- Holds three lamp ballasts inside a robot's body, and closes the top of an air duct beneath them.
- Datum: the body's upright axis and the floor. A slotted post, 40 mm wide, stands with its outer face 132 mm from the axis. It has two 6 mm slots, 20 mm apart.
- Ballasts: 240 x 38 x 28 mm, 330 g each, mounted upright by two holes on a diagonal, 20 mm across and 228 mm along.
- The duct is 104 mm wide and reaches from the post to the shell. Its top is 578 mm up.
- Room: out to the shell's inside at a radius of 205 mm, 85 mm to each side, up to 1,010 mm.
- Two bundles of leads, up to 20 mm thick, pass from the ballasts to behind the tray, 42 mm to each side of the post's middle, about 620 mm up.
- 300 a year.

An L of sheet does both jobs: the upright carries the ballasts and the foot is the duct's lid. It is laser-cut from 3 mm 5052, which folds without cracking and is thick enough for tapped M3 holes, so the ballasts need no nuts behind.

The tray is 132 mm wide. Three 38 mm ballasts at 43 mm spacing take 124 mm. Their screw holes follow the diagonal pattern, and the middle pair falls over the post's slots, so those screw ends have room.

The upright runs from 578 to 975 mm. Four M4 screws hold it to the post's slots, at 625 and 960 mm, outside the ballasts. The load is only 10 N. The foot reaches outward to a radius of 203.7 mm and is cut to the shell's curve, 1.3 mm short of it. Bare metal would not quite close the duct: that 1.3 mm would stay open, and the fold, 6 mm in outside radius, stands nearly 3 mm clear of the duct's 1 mm back sheet. So self-adhesive foam strip fills both gaps, 2 mm thick on the curved edge and 5 mm square under the fold.

Two slots, 22 x 46 mm with rounded corners, let the lead bundles through beside the post. Bare laser-cut edges would chafe the leads through to the metal, so push-on edge trim for 3 mm sheet goes round both slots before the leads are drawn in. It takes up to 2 mm off each side, and a 20 mm bundle then flattens into the 18 x 42 mm that is left.

CAD program (OpenSCAD, mm):

```openscad
// Ballast tray.

$fn = 96;

CLEAR_4 = 4.5;
HEIGHT = 1840;
WALL = 3;
BODY_R = 208;
DECK_R = BODY_R - WALL - 0.3;
PROFILE_D = 20;
PROFILE_PORTS = 20;
POST_R = 122;
POST_FACE = POST_R + PROFILE_D / 2;
LOOM_D = 20;
LOOM_X = 42;
BRACKET_T = 3;
DUCT_TOP = 578;
TRAY_HALF = 66;
TRAY_TOP = 975;
TRAY_BOLTS_Z = [625, 960];
TRAY_SLOT_Z = 623;
TRAY_SLOT_H = 46;
BALLAST_Z = 820;
BALLAST_PITCH = 43;
BALLAST_HOLES = 228;
eps = 0.1;

function arc(centre, r, from, to, steps = 24) =
    [for (i = [0:steps]) let (a = from + (to - from) * i / steps) centre + r * [cos(a), sin(a)]];

// The section of the bent sheet; inside radius t.
module strip(t) {
    bend = [-POST_FACE - 2 * t, DUCT_TOP + 2 * t];
    polygon(concat(
        [[-DECK_R, DUCT_TOP]],
        arc(bend, 2 * t, -90, 0),
        [[-POST_FACE, TRAY_TOP], [-POST_FACE - t, TRAY_TOP]],
        arc(bend, t, 0, -90),
        [[-DECK_R, DUCT_TOP + t]]
    ));
}

// Cuts a sketch through the upright sheet, at that place on the post's face.
module cut(x, z) {
    translate([x, -POST_FACE + eps, z])
        rotate([90, 0, 0])
            linear_extrude(BRACKET_T + 2 * eps)
                children();
}

module oblong(width, height, corner) {
    offset(r = corner)
        square([width - 2 * corner, height - 2 * corner], center = true);
}

// Its foot is the lid of the air duct; foam strip seals its curved edge and its fold.
module tray() {
    difference() {
        intersection() {
            rotate([90, 0, 90])
                linear_extrude(2 * TRAY_HALF, center = true)
                    strip(BRACKET_T);
            cylinder(r = DECK_R - 1, h = HEIGHT, $fn = 360);
        }

        for (z = TRAY_BOLTS_Z, s = [-1, 1])
            cut(s * PROFILE_PORTS / 2, z)
                circle(d = CLEAR_4);

        // the middle pair ends in the post's slots
        for (k = [-1:1], s = [-1, 1])
            cut(k * BALLAST_PITCH + s * PROFILE_PORTS / 2, BALLAST_Z + s * BALLAST_HOLES / 2)
                circle(d = 3);

        // the leads' slots, with room for edge trim
        for (side = [-LOOM_X, LOOM_X])
            cut(side, TRAY_SLOT_Z)
                oblong(LOOM_D + 2, TRAY_SLOT_H, 8);
    }
}

tray();
```
